A robot's hull is screwed together from flat plates, without welding. This part joins an end wall to the floor along their common edge. The same part also stiffens the wall's upper edge, at the front and at the rear: 400 a year.

- The end wall and the floor are 3 mm plates with 5.5 mm holes for M5 screws.
- Across the hull, from its middle, the wall's screws lie at ±98 and ±170 mm, and the floor's at ±45 and ±140 mm.
- Each row of holes runs 5 mm from the other plate's inside face.
- The side walls stand 412 mm apart, and their own bars stop 10 mm short of the end wall.
- A battery passes through the rear wall, 14 mm above the floor.
- At the rear, the ±98 mm screws also hold a tail, which can pull with 460 N on each.

Both rows of screws lie 5 mm from the corner, so a 10 mm square bar puts every thread in the middle of its section. It also fills the 10 mm that the side walls' bars leave, and stays under the battery's opening.

The bar is 6061, sawn to 412 mm so that it closes the corner from side wall to side wall. Two rows of M5 holes are drilled and tapped right through: four toward the wall and four toward the floor. The rows are staggered by 30 mm or more, so no two holes meet. The tail's screws grip 7 mm of thread, ample for 460 N in aluminium.

The upper bars don't use the floor's row. One pattern for all four places costs four spare holes in each of them and saves a second part. The drilling is symmetrical, so the bar's ends can be swapped.

The model, in FreeCAD:

```python
"""End bar."""

import FreeCAD as App
import Part
from FreeCAD import Vector

HULL_WIDTH = 420
WALL_T = 4
BAR = 10
SIDE_Y = HULL_WIDTH / 2 - WALL_T  # inside of a side wall
END_BAR_WALL_Y = (-170, 170)
END_BAR_PLATE_Y = (-140, -45, 45, 140)
TAIL_Y = 82
TAIL_T = 6
TAIL_POST = 20
X = Vector(1, 0, 0)
Z = Vector(0, 0, 1)


def holes(points, way, d, depth):
    """Round holes that start at the points and run along way."""
    return [Part.makeCylinder(d / 2, depth, Vector(*p), way) for p in points]


TAIL_POST_Y = TAIL_Y + TAIL_T + TAIL_POST / 2


def make_end_bar():
    bar = Part.makeBox(BAR, 2 * SIDE_Y, BAR, Vector(-BAR / 2, -SIDE_Y, -BAR / 2))
    bar = bar.cut(holes([(-BAR / 2, y, 0) for y in END_BAR_WALL_Y + (-TAIL_POST_Y, TAIL_POST_Y)], X, 5, BAR))
    bar = bar.cut(holes([(0, y, -BAR / 2) for y in END_BAR_PLATE_Y], Z, 5, BAR))
    return bar


result = make_end_bar()
Part.show(result)
```
